The base carries everything in a slide-in server power supply. Datum: left side, inlet face, underside; x across, y back, z up, in mm.

- Bay: case 86.4 wide, 38.5 high, y −5 to 185.5. Ahead of y 25 the fan and its panel rise through the cover to z 40.8.
- Board: 83.5 wide, underside z 8, leaving at the rear. Screws at (6.5, 31), (79.5, 31), (6.5, 179), (73.5, 179). It enters from the left.
- Fan: 40 square, centred x 24.4, z 20.8; screws on a 32 square.
- Lamp: its holder snaps into a 6 mm hole beside the fan, at x 48.3, z 30.4.
- Mains inlet: body 19.7 × 27.6, centred x 66.5, z 19.25; dropped in from above. Its earth lead bonds the case at an M4 stud, pressed into the floor at (50.5, 14).
- Latch strip: inside the right wall, two prongs through it 14 apart, from y 9.2.
- Handle: 150 N forward, shared between the left side at y −11, z 19.25 and the front at x 49.6, z 13.2.
- A screwed cover closes top and left.

Cooling air enters at the rear; a 12 mm finger must not. Indoor use. 200,000 a year.

One folded piece holds all these positions without welds. It is galvanised steel DX51D, 0.8 mm, from a progressive die, with 0.8 mm inside radii and reliefs where folds end.

The left wall drops to 6 mm behind y 11.5, so the board passes over it. The right wall stays high, with ledges for cover screws. The rear wall is folded from it and starts at z 12, above the board. Its ten 14 × 9.6 mm windows pass air but not a 12 mm finger.

The fan panel stands 5 mm ahead of the inlet face. That face is open at the top and forms a sill for the inlet. An ear reaches forward to y −15 for the handle's side screw.

The cover screws and the handle's front screw get extruded collars, 1.8 mm of thread in all. Board standoffs go into plain holes, whose edges flow into the fasteners' grooves.

The part in FreeCAD (millimetres):

```python
"""Base."""

import math

import FreeCAD as App
import Part
from FreeCAD import Vector

W, H, NOSE, REAR = 86.4, 38.5, -5, 185.5
T = 0.8  # sheet, and inside radius of its bends
B = 2 * T  # outside radius
TOP = H - T
LEDGE_X, LEDGE_GAP = 77.5, (23.6, 46.8)
STEP_X = 54
TAB_X = 45.6
STEP_TOP = 36.5
COVER_SCREWS = [(81.2, 5.5), (81.2, 83), (81.2, 181.3), (49.3, -0.2)]
SIDE_SCREWS, LEFT_WALL = [(7, 12), (179, 23.5)], (11.5, 6)  # y, z in the left side; where its wall steps down, and to what height
SINK_H = 0.55
COLLAR_H = 1
GRILLE_Z, GRILLE_PITCH, GRILLE_HOLE = 12, (15.8, 11.2), (14, 9.6)
STANDOFFS = [(6.5, 31), (79.5, 31), (6.5, 179), (73.5, 179)]
STANDOFF_D, STUD_D, STUD_AT, CLINCH = 4.2, 4, (50.5, 14), 0.3  # pressed flush into plain holes from below
FAN = 40
FAN_PITCH = 32
FAN_X, FAN_Z = 24.4, T + FAN / 2
FAN_HOLE = 4.4
FAN_SCREWS = [(FAN_X + u * FAN_PITCH / 2, FAN_Z + v * FAN_PITCH / 2) for u in (-1, 1) for v in (-1, 1)]
LAMP_AT, LAMP_D = (48.3, 30.4), 6
MID_Z, INLET_X = 19.25, 66.5
BODY_SIZE = (19.7, 27.6)
INLET_PLAY = 0.3
LATCH_H = 15
PRONG_Y = 9.2
PRONG_L = 8.4
WINDOW_X = 79.8
LATCH_RIVETS, FACE_RIVETS = [(48, 21.5), (63, 18.3)], [(6.8, 6.2), (6.8, 31)]
RIVET_HEAD = 3.6
RIVET_HOLES = (2.6, 2.8)
FOOT_SCREW = (49.6, 13.2)
EAR_SCREW_Y, EAR_END, EAR_H = -11, -15, 8.4  # the base's ear in the handle's left foot


def outline(plane, *corners):
    """A flat shape from corners (u, v) or (u, v, radius)."""
    points = [Vector(c[0], c[1], 0) for c in corners]
    edges, starts, ends = [], [], []
    for i, corner in enumerate(corners):
        point = points[i]
        start = end = point
        if len(corner) == 3:
            radius = corner[2]
            back_way = (points[i - 1] - point).normalize()
            next_way = (points[(i + 1) % len(points)] - point).normalize()
            half = back_way.getAngle(next_way) / 2
            start = point + back_way * (radius / math.tan(half))
            end = point + next_way * (radius / math.tan(half))
            crown = point + (back_way + next_way).normalize() * (radius / math.sin(half) - radius)
        if i:
            edges.append(Part.LineSegment(ends[-1], start).toShape())
        if len(corner) == 3:
            edges.append(Part.Arc(start, crown, end).toShape())
        starts.append(start)
        ends.append(end)
    edges.append(Part.LineSegment(ends[-1], starts[0]).toShape())
    face = Part.Face(Part.Wire(edges))
    face.Placement = plane
    return face


def plate(plane, thickness, *corners):
    return outline(plane, *corners).extrude(plane.Rotation.multVec(Vector(0, 0, thickness)))


def bend(start, end, toward):
    """A square bend about the line from start to end, whose inside radius is T; toward points at its crown."""
    start = Vector(*start)
    along = Vector(*end) - start
    crown = Vector(*toward).normalize()
    across = along.cross(crown).normalize()
    first, last = (crown - across) * math.sqrt(0.5), (crown + across) * math.sqrt(0.5)
    wire = Part.Wire([
        Part.LineSegment(start + first * T, start + first * B).toShape(),
        Part.Arc(start + first * B, start + crown * B, start + last * B).toShape(),
        Part.LineSegment(start + last * B, start + last * T).toShape(),
        Part.Arc(start + last * T, start + crown * T, start + first * T).toShape(),
    ])
    return Part.Face(wire).extrude(along)


def level(z):
    """The plane at height z, drawn in x and y, that looks up."""
    return App.Placement(Vector(0, 0, z), App.Rotation())


def side(x):
    """The plane along the case at x, drawn in y and z, that looks right."""
    return App.Placement(Vector(x, 0, 0), App.Rotation(Vector(0, 1, 0), Vector(0, 0, 1), Vector(1, 0, 0)))


def front(y):
    """The plane across the case at y, drawn in x and z, that looks forward."""
    return App.Placement(Vector(0, y, 0), App.Rotation(Vector(1, 0, 0), Vector(0, 0, 1), Vector(0, -1, 0)))


def rod(plane, at, d, start, end):
    """A round rod square to the plane at (u, v), between two heights over it."""
    return Part.makeCylinder(
        d / 2, end - start, plane.multVec(Vector(*at, start)), plane.Rotation.multVec(Vector(0, 0, 1)))


def window(plane, at, size, radius):
    """A rectangle with round corners, centred at (u, v) and as thick as the sheet."""
    (u, v), (du, dv) = at, (size[0] / 2, size[1] / 2)
    return plate(plane, T, (u - du, v - dv, radius), (u + du, v - dv, radius), (u + du, v + dv, radius), (u - du, v + dv, radius))


def countersunk(at, way, d, head):
    """A hole through the sheet from the point at, with a 90 degree countersink."""
    return Part.makeCylinder(d / 2, T, at, way).fuse(Part.makeCone(head / 2, d / 2, (head - d) / 2, at, way))


def make_clinched(d, length):
    """A stud or standoff with a flush head, and over it the groove that the sheet flows into; the ribs under its head are left out."""
    r, rim, neck = d / 2, d / 2 + CLINCH, d / 2 - CLINCH
    profile = outline(front(0), (0, 0), (rim, 0), (rim, CLINCH), (neck, CLINCH), (neck, T - 0.1), (r, T), (r, length), (0, length))
    return profile.revolve(Vector(0, 0, 0), Vector(0, 0, 1), 360)


right, back, nose, high = W - B, REAR - B, NOSE + B, TOP - B
left, face = T + B, W - T - B
low, up = MID_Z - LATCH_H / 2 - 0.6, MID_Z + LATCH_H / 2 + 0.5  # the latch's window
sill, jamb = MID_Z - BODY_SIZE[1] / 2, INLET_X + BODY_SIZE[0] / 2 + INLET_PLAY
turn, reveal = 0.1 - T, 2 * INLET_X - jamb
lintel, fan_top = MID_Z + BODY_SIZE[1] / 2, FAN_Z + FAN / 2

# floor
floor = plate(level(0), T, (left, REAR), (left, nose + 1), (left + 1, nose + 1, 0.4), (left + 1, nose), (STEP_X + 0.6, nose, 0.5),
              (STEP_X + 0.6, B + 1, 0.4), (STEP_X + 1.6, B + 1, 0.4), (STEP_X + 1.6, B), (face - 0.2, B),
              (face - 0.2, B + 1, 0.4), (right, B + 1), (right, REAR))
folds, holes = [], []

# right wall with its two screw ledges
folds.append(bend((right, B + 1, B), (right, REAR, B), (1, 0, -1)))
folds.append(plate(
    side(W - T), T, (0, B, 0.5), (REAR, B), (REAR, GRILLE_Z - 1, 0.4), (back - 1, GRILLE_Z - 1, 0.4),
    (back - 1, GRILLE_Z, 0.4), (back, GRILLE_Z), (back, high - 1), (back - 1, high - 1, 0.4), (back - 1, high), (0, high, 0.5)))
for start, end in (B + 0.2, LEDGE_GAP[0]), (LEDGE_GAP[1], back - 1):
    folds.append(bend((right, start, high), (right, end, high), (1, 0, 1)))
folds.append(plate(
    level(TOP - T), T, (right, B + 0.2), (right, LEDGE_GAP[0]), (LEDGE_X, LEDGE_GAP[0], 2), (LEDGE_X, B + 0.2, 2)))
folds.append(plate(
    level(TOP - T), T, (right, LEDGE_GAP[1]), (right, REAR - 0.4, 0.5), (LEDGE_X, REAR - 0.4, 2), (LEDGE_X, LEDGE_GAP[1], 2)))

# rear grille, folded from the right wall
folds.append(bend((right, back, GRILLE_Z), (right, back, high - 1), (1, 1, 0)))
folds.append(plate(front(REAR), T, (left, GRILLE_Z), (right, GRILLE_Z), (right, high, 0.4), (left, high, 0.4)))
for i in (-2, -1, 0, 1, 2):
    for j in (-0.5, 0.5):
        at = ((left + right) / 2 + i * GRILLE_PITCH[0], (GRILLE_Z + high) / 2 + j * GRILLE_PITCH[1])
        holes.append(window(front(REAR), at, GRILLE_HOLE, 1))
y, z = SIDE_SCREWS[1]
folds.append(bend((left, back, z - 5), (left, back, z + 5), (-1, 1, 0)))
folds.append(plate(side(T), T, (back, z - 5), (back, z + 5), (y - 4, z + 5, 2), (y - 4, z - 5, 2)))

# left wall: high beside the fan, low under the board, with the handle's ear
folds.append(bend((left, nose + 1, B), (left, REAR, B), (-1, 0, -1)))
folds.append(plate(
    side(T), T, (nose + 1, B), (REAR, B), (REAR, LEFT_WALL[1], 1), (*LEFT_WALL, 1), (LEFT_WALL[0], high, 1), (nose + 1, high, 1),
    (nose + 1, MID_Z + EAR_H / 2, 0.5), (EAR_END, MID_Z + EAR_H / 2, 1), (EAR_END, MID_Z - EAR_H / 2, 1), (nose + 1, MID_Z - EAR_H / 2, 0.5)))

# fan panel in two halves, with the return flange and the cover screw's tab
lobe = [(11, -18.3, 1), (12.4, -17, 1), (12.4, -12.4, 3), (19.1, -12.4, 2)]
rim = [(11, B - FAN_Z), *lobe, *[(u, -v, r) for u, v, r in lobe[::-1]], (11, FAN / 2, 0.8)]
folds.append(plate(
    front(NOSE + T), T, *[(FAN_X - u, FAN_Z + v, *r) for u, v, *r in rim], (3.5, fan_top, 1), (3.5, TOP - 0.6, 0.4),
    (T + 0.1, TOP - 0.6, 0.5), (T + 0.1, MID_Z + 5), (2 * T + 0.3, MID_Z + 5, 0.4), (2 * T + 0.3, MID_Z - 5, 0.4), (T + 0.1, MID_Z - 5), (T + 0.1, B, 0.5)))
folds.append(plate(
    front(NOSE + T), T, *[(FAN_X + u, FAN_Z + v, *r) for u, v, *r in rim], (TAB_X - 1, fan_top, 1), (TAB_X - 1, high - 1, 0.4),
    (TAB_X, high - 1, 0.4), (TAB_X, high), (STEP_X - B, high), (STEP_X - B, B)))
for start, end in (left + 1, FAN_X - 11), (FAN_X + 11, TAB_X):
    folds.append(bend((start, nose, B), (end, nose, B), (0, -1, -1)))
folds.append(bend((TAB_X, nose, high), (STEP_X - B, nose, high), (0, -1, 1)))
folds.append(plate(level(TOP - T), T, (TAB_X, nose), (STEP_X - 0.4, nose, 0.5), (STEP_X - 0.4, 3.6, 2), (TAB_X, 3.6, 2)))

# the step runs back, and turns in behind the inlet's flange as its left jamb
folds.append(bend((STEP_X - B, nose, B), (STEP_X - B, nose, high), (1, -1, 0)))
folds.append(plate(side(STEP_X - T), T, (nose, B), (turn, B), (turn, STEP_TOP), (nose, STEP_TOP, 0.3)))
folds.append(bend((STEP_X + T, turn, B), (STEP_X + T, turn, STEP_TOP), (-1, 1, 0)))
folds.append(plate(
    front(turn + B), T, (STEP_X + T, sill + 0.4), (reveal, sill + 0.4, 0.4), (reveal, STEP_TOP - 1.7, 0.4), (STEP_X + T, STEP_TOP)))

# inlet face, open at the top, with two tabs riveted to the right wall
folds.append(bend((STEP_X + 1.6, B, B), (face - 0.2, B, B), (0, -1, -1)))
folds.append(plate(
    front(T), T, (STEP_X + 1.6, B), (face - 0.2, B), (face - 0.2, B + 1), (face, B + 1), (face, low), (WINDOW_X, low, 0.5), (WINDOW_X, up, 0.5),
    (face, up), (face, lintel - 0.3), (jamb, lintel - 0.3, 0.5), (jamb, sill, 0.4), (STEP_X + 1.6, sill, 0.5)))
for start, end, tip in (B + 1, low, low), (up, lintel - 0.3, lintel + 1.8):
    folds.append(bend((face, B, start), (face, B, end), (1, -1, 0)))
    folds.append(plate(side(W - B), T, (B, start), (11, start, 1.5), (11, tip, 1.5), (B + 2, tip), (B, end)))

# tapped collars, rivet holes, prong slots and plain holes
for plane, screws, height in [
    (level(TOP - T), COVER_SCREWS, -COLLAR_H),
    (side(2 * T), SIDE_SCREWS, COLLAR_H),
    (front(NOSE + T), [FOOT_SCREW], -COLLAR_H),
]:
    for at in screws:
        folds.append(rod(plane, at, 3 + T, min(0, height), max(0, height)))
        holes.append(rod(plane, at, 3, -COLLAR_H, COLLAR_H))
for at in LATCH_RIVETS + FACE_RIVETS:
    holes.append(countersunk(Vector(W, *at), Vector(-1, 0, 0), RIVET_HOLES[0], RIVET_HEAD))
for at in FACE_RIVETS:
    holes.append(rod(side(W - B), at, RIVET_HOLES[1], 0, T))
holes.append(countersunk(Vector(T, EAR_SCREW_Y, MID_Z), Vector(1, 0, 0), 3, 3 + 2 * SINK_H))
for j in (-0.5, 0.5):
    at = (PRONG_Y + PRONG_L / 2, MID_Z + j * (LATCH_H - 2.1))
    holes.append(window(side(W - T), at, (PRONG_L + 1.4, 3), 0.4))
for at in FAN_SCREWS:
    holes.append(rod(front(NOSE + T), at, FAN_HOLE, 0, T))
holes.append(rod(front(NOSE + T), LAMP_AT, LAMP_D, 0, T))
for at, d in [*[(at, STANDOFF_D) for at in STANDOFFS], (STUD_AT, STUD_D)]:  # punched plain; the fastener's head then drives the metal into its groove
    holes.append(make_clinched(d, 2 * T).translated(Vector(*at, 0)))

body = floor.multiFuse(folds).removeSplitter()
result = body.cut(holes).removeSplitter()
Part.show(result)
```
